A prosthetic knee ends its swing on two steel stop screws, and this small part must soften the last degree before they meet. It stands in a blind hole, 4.1 mm wide and 5 mm deep, 24.5 mm ahead of the knee's axle; when the knee is straight, the flat underside of the thigh half lies 3 mm above the hole's mouth. It must yield easily enough for a light spring lock to pull the knee fully shut, and it lives with oil and sweat; 1,200 a year.

Only a little softness is wanted, and a plain piece of cord gives it: extruded polyurethane of 70 Shore A, 4 mm across, sawn to length. No mould is needed. The cord must be of the polyether kind, which stands up to sweat and to a little oil; polyester polyurethane is better in oil, but slowly breaks down in warm damp.

The length is 5 mm in the hole, 3 mm across the gap and 0.3 mm of squeeze, 8.3 mm in all. At 24.5 mm from the axle, 0.3 mm means that contact starts 0.3 / 24.5 rad, or 0.7°, before the stops meet. More squeeze would soften the stop further, but would also push back harder against the lock's spring. The 0.1 mm of clearance in the hole leaves room for glue.

The part in FreeCAD (millimetres):

```python
"""Bumper. Drawn at its free length: the straight knee squeezes it, which damps the end of the swing."""

import FreeCAD as App
import Part
from FreeCAD import Vector

LEDGE_Z = 42.5
UPPER_BOTTOM = 45.5
BUMPER_D = 4
BUMPER_DEPTH = 5
BUMPER_SQUEEZE = 0.3
BUMPER_L = BUMPER_DEPTH + UPPER_BOTTOM - LEDGE_Z + BUMPER_SQUEEZE

bumper = Part.makeCylinder(BUMPER_D / 2, BUMPER_L)

result = bumper
Part.show(result)
```
